This hub carries the magnets and code disc of a gearless motor with a peak of 0.24 N m; there are two motors in each surveying instrument, so 6,000 hubs a year. Heights start at the outer face of the shaft's bearing. The 20 mm shaft ends at 17 mm, with four M2.5 threads on a 15 mm circle and a 2 mm dowel, and the hub must clamp the bearing's inner ring. A glass disc, 66 × 32 × 2 mm, lies from 8.6 to 10.6 mm. Two steel rings that back the magnets have bores of 72 and 92.4 mm (H6) and reach up to 25 and 28 mm; their magnets start at 9 mm. A fixed winding, with 0.4 mm of air to the magnets, stands up to 23.6 mm. The rings must stay tight from -20 to +50 °C.

Disc, rings and shaft must share one axis within a 0.4 mm air gap, so all the seats are turned in one chucking from aluminium bar.

The 20 mm bore is 17.2 mm deep. That leaves 0.2 mm over the shaft's end, so the four screws clamp the bearing ring and not the shaft. It also guides assembly: the hub is already 2.4 mm onto the shaft when the magnets reach the winding, which stops them scraping its wire. The winding has no iron, so it does not pull them sideways. A 31.9 mm land centres the glass disc against a 44 mm shoulder.

Aluminium shrinks more than steel in the cold. Over 40 K the seats lose 0.03 and 0.04 mm on the rings, so I make them 72.08 and 92.49 mm, 0.08 and 0.09 mm oversize. Held to h6, they are still tight at -20 °C. The rings go on hot, at 180 °C, with retaining compound.

CAD program (FreeCAD, mm):

```python
"""Magnet hub."""

import math
import FreeCAD as App
import Part
from FreeCAD import Vector

LEAD_IN = 0.3


def steps(z, *lands):
    """A turned outline from z on: each land is (diameter, to z)."""
    points = []
    for d, to in lands:
        points += [(d, z), (d, to)]
        z = to
    return points


def polar(radius, angle):
    return radius * math.cos(math.radians(angle)), radius * math.sin(math.radians(angle))


def circle_of(radius, count, first=0):
    return [polar(radius, first + 360 * k / count) for k in range(count)]


SHAFT_D = 20
SHAFT_BORE = 10
SHAFT_END = 17
CLAMP_GAP = 0.2
DISC_Z = 8.6
DISC_T = 2
HUB_FLOOR = SHAFT_END + 5
HUB_SCREWS, HUB_DOWEL = circle_of(7.5, 4), polar(7.5, 45)
INNER_IRON_BORE, OUTER_IRON_BORE = 72, 92.4
INNER_IRON_SEAT, OUTER_IRON_SEAT = INNER_IRON_BORE + 0.08, OUTER_IRON_BORE + 0.09
HUB_OUTER = steps(0, (23.5, DISC_Z), (31.9, DISC_Z + DISC_T), (44, 22), (INNER_IRON_SEAT, 25), (OUTER_IRON_SEAT, 28))
HUB_INNER = steps(0, (SHAFT_D, SHAFT_END + CLAMP_GAP), (SHAFT_BORE, HUB_FLOOR), (36, 28))


def spun(corners):
    """Revolves an outline of (radius, z) about z."""
    points = [Vector(r, 0, z) for r, z in corners]
    face = Part.Face(Part.makePolygon(points + points[:1]))
    return face.revolve(Vector(0, 0, 0), Vector(0, 0, 1), 360)


def section(outer, inner):
    """Half the section of a turned piece as (radius, z), with a lead-in on every square outside corner."""
    spots, corners = [Vector(d / 2, z, 0) for d, z in outer + inner[::-1]], []
    for k, p in enumerate(spots):
        a, b = p - spots[k - 1], spots[(k + 1) % len(spots)] - p
        long_enough = min(a.Length, b.Length) > 2.1 * LEAD_IN
        a.normalize()
        b.normalize()
        square = a.cross(b).z > 0.999 and long_enough
        corners += [p - a * LEAD_IN, p + b * LEAD_IN] if square else [p]
    return [(p.x, p.y) for p in corners]


def drill(x, y, d, depth):
    """Cutter for a screw hole, down from the hub floor."""
    return Part.makeCylinder(d / 2, depth + 0.5, Vector(x, y, HUB_FLOOR + 0.5), Vector(0, 0, -1))


def ream(x, y, z, d, depth):
    """Cutter for a reamed hole, up from z, with its deeper pilot drill."""
    core, deep = round(d - 0.2, 1), depth + 0.6
    cutter = spun([(0, -0.5), (d / 2, -0.5), (d / 2, depth), (core / 2, depth), (core / 2, deep), (0, deep + 0.3 * core)])
    return cutter.translated(Vector(x, y, z))


cutters = [drill(x, y, 2.7, 5.5) for x, y in HUB_SCREWS]
cutters.append(ream(*HUB_DOWEL, SHAFT_END + CLAMP_GAP, 2.02, 2.5))

result = spun(section(HUB_OUTER, HUB_INNER))
for cutter in cutters:
    result = result.cut(cutter)

Part.show(result)
```
